- Needed: 20,000 a year of a reduction wheel for a servo's greased gear train. It passes the drive from a small pinion to the shaft it sits on, at 5.4:1.
- Datum: the shoulder on its shaft, z up, mm.
- Shaft: above the shoulder its ten pinion teeth (module 0.4, 25°, shift +0.15, root 3.12) are turned down to 4.2 across, for 2.5 mm. The wheel goes on from above and must neither slip nor wobble.
- Driving pinion: 10 teeth, module 0.3, 20°, shift +0.3, axis 9.6 away, from z −0.2 to 2.8.
- Another wheel turns above, from z 2.8.
- A 5 mm shaft stands 11 mm from the axis, beside the rim.
- At stall it carries 1.34 N·m, 165 N at the teeth; it runs at up to 690 rpm, both ways.

5.4 × 10 gives 54 teeth at module 0.3, and a shift of −0.3 keeps the centres at 9.6. The tips are then 16.62 across and pass the neighbouring shaft by 0.19 mm.

165 N on so narrow a face calls for hard flanks, so the wheel is 16MnCr5: turned, broached, hobbed, case-hardened and ground flat. It is 2.5 mm thick, as long as its seat, which leaves 0.3 mm under the wheel above.

The hole copies the shaft's ten turned-down teeth. It is 4.185 across against their 4.2, so the tips centre the wheel by a press while the flanks carry the torque. At a radius of 1.85 mm, 1.34 N·m is 724 N, or about 70 MPa if all ten flanks share it. A plain round press fit would have to hold this by friction alone.

The press is only 0.015 mm, with the hole measured after hardening. A press of 0.03 mm on 4.2 would be more than H7/s6 ever gives (0.027), and reckoned as a plain ring it would pull the edge of the hole with about 800 MPa, too much for a hardened wheel with sharp corners there. Half the press halves the stress, to about 400 MPa, and the tips still grip.

A 45° lead-in, 4.4 across at the lower face, guides the wheel on to the teeth.

The part in build123d (millimetres):

```python
"""Second wheel."""

from collections import namedtuple
from math import acos, cos, degrees, pi, radians, sin, tan
from build123d import *

UP = (Align.CENTER, Align.CENTER, Align.MIN)
Gear = namedtuple("Gear", "module teeth shift thinning angle", defaults=(20,))
FAST_SHIFT = 0.3
SLOW_SHIFT = 0.15
SLOW_ANGLE = 25
THINNING = 0.03
SECOND_WHEEL = Gear(0.3, 54, -FAST_SHIFT, THINNING)
SECOND_PINION = Gear(0.4, 10, SLOW_SHIFT, 0.02, SLOW_ANGLE)
TIP_PRESS = 0.015  # a wheel centres on the ground tips of its pinion's teeth; the flanks drive it and have no interference
Shaft = namedtuple("Shaft", "foot head low high teeth_from teeth_to stub_d stub_to neck", defaults=(None,))
SECOND_SHAFT = Shaft(2.5, 2.5, -0.9, 18.4, 2.2, 10.7, 4.2, 13.2)
EDGE = 0.2  # the lead-in's mouth is this much wider than the shaft's turned-down teeth


def pitch_d(gear):
    return gear.module * gear.teeth


def tip_d(gear):
    return gear.module * (gear.teeth + 2 + 2 * gear.shift)


def root_d(gear):
    return gear.module * (gear.teeth - 2.5 + 2 * gear.shift)


def polar(r, angle, about=(0, 0)):
    return about[0] + r * cos(radians(angle)), about[1] + r * sin(radians(angle))


def hole_circle(holes):
    return [polar(holes.pcd / 2, k * 360 / holes.count) for k in range(holes.count)]


def level(z):
    return Plane.XY.offset(z)


def discs(places, d, z=0):
    with BuildSketch(level(z)) as plan:
        with Locations(*places):
            Circle(d / 2)
    return plan.sketch


def section(points, plane=Plane.XZ):
    with BuildSketch(plane) as shape:
        Polygon(*points, align=None)
    return shape.sketch


def half_tooth(gear, d):
    """Half the angle that an involute tooth takes up at diameter d."""
    angle, base = radians(gear.angle), pitch_d(gear) * cos(radians(gear.angle))
    thickness = gear.module * (pi / 2 + 2 * gear.shift * tan(angle)) - gear.thinning
    at_d = acos(min(base / d, 1))
    return degrees(thickness / pitch_d(gear) + tan(angle) - angle - tan(at_d) + at_d)


def teeth(gear, z=0, tip=None):
    """A gear's outline, with a tooth on +x; tip turns the teeth down."""
    tip, root = tip or tip_d(gear), root_d(gear)
    foot = max(root, pitch_d(gear) * cos(radians(gear.angle)))
    foot = root if foot - root < 0.1 else foot
    step = 360 / gear.teeth
    rising, falling = ([polar(d / 2, side * half_tooth(gear, d)) for d in (foot, (2 * foot + tip) / 3, tip)] for side in (-1, 1))
    gap = [polar(root / 2, a) for a in (half_tooth(gear, foot), step / 2, step - half_tooth(gear, foot))]
    with BuildSketch(level(z)) as plan:
        with BuildLine(mode=Mode.PRIVATE) as pitch:
            ThreePointArc(*rising)
            ThreePointArc(rising[-1], (tip / 2, 0), falling[-1])
            ThreePointArc(*falling)
            ThreePointArc(*gap)
            if foot > root:
                Line(falling[0], gap[0])
                Line(gap[-1], polar(foot / 2, step - half_tooth(gear, foot)))
        make_face([Rot(0, 0, k * step) * edge for k in range(gear.teeth) for edge in pitch.edges()])
    return plan.sketch


def spline_hole(pinion, shaft):
    """Corners of the hole that presses on a pinion's turned-down teeth."""
    major, minor = shaft.stub_d - TIP_PRESS, root_d(pinion) + 0.1
    flank = [(d / 2, half_tooth(pinion, d)) for d in (minor + (major - minor) * k / 4 for k in range(5))]
    tip = [(major / 2, flank[-1][1] * k / 4) for k in range(-3, 4)]  # so close that the flats between them add nothing to the press
    tooth = [*((r, -a) for r, a in flank), *tip, *flank[::-1]]
    return [polar(r, k * 360 / pinion.teeth + a) for k in range(pinion.teeth) for r, a in tooth]


def lead_in(places, d, z, way, size=0.3):
    """Chamfers for the mouths of holes that start at z and run up (way 1) or down (-1)."""
    with BuildPart() as cones:
        with Locations(*[Pos(*place, z) * Rot(90 - 90 * way, 0, 0) for place in places]):
            Cone(d / 2 + size, d / 2, size, align=UP)
    return cones.part


wheel = SECOND_WHEEL
pinion = SECOND_PINION
shaft = SECOND_SHAFT
holes = None

thickness = shaft.stub_to - shaft.teeth_to
with BuildPart() as part:
    extrude(teeth(wheel), thickness)
    extrude(section(spline_hole(pinion, shaft), Plane.XY), thickness, mode=Mode.SUBTRACT)
    add(lead_in([(0, 0)], root_d(pinion), 0, 1, (shaft.stub_d + EDGE - root_d(pinion)) / 2), mode=Mode.SUBTRACT)
    if holes:
        extrude(discs(hole_circle(holes), holes.d), thickness, mode=Mode.SUBTRACT)

result = part.part
```
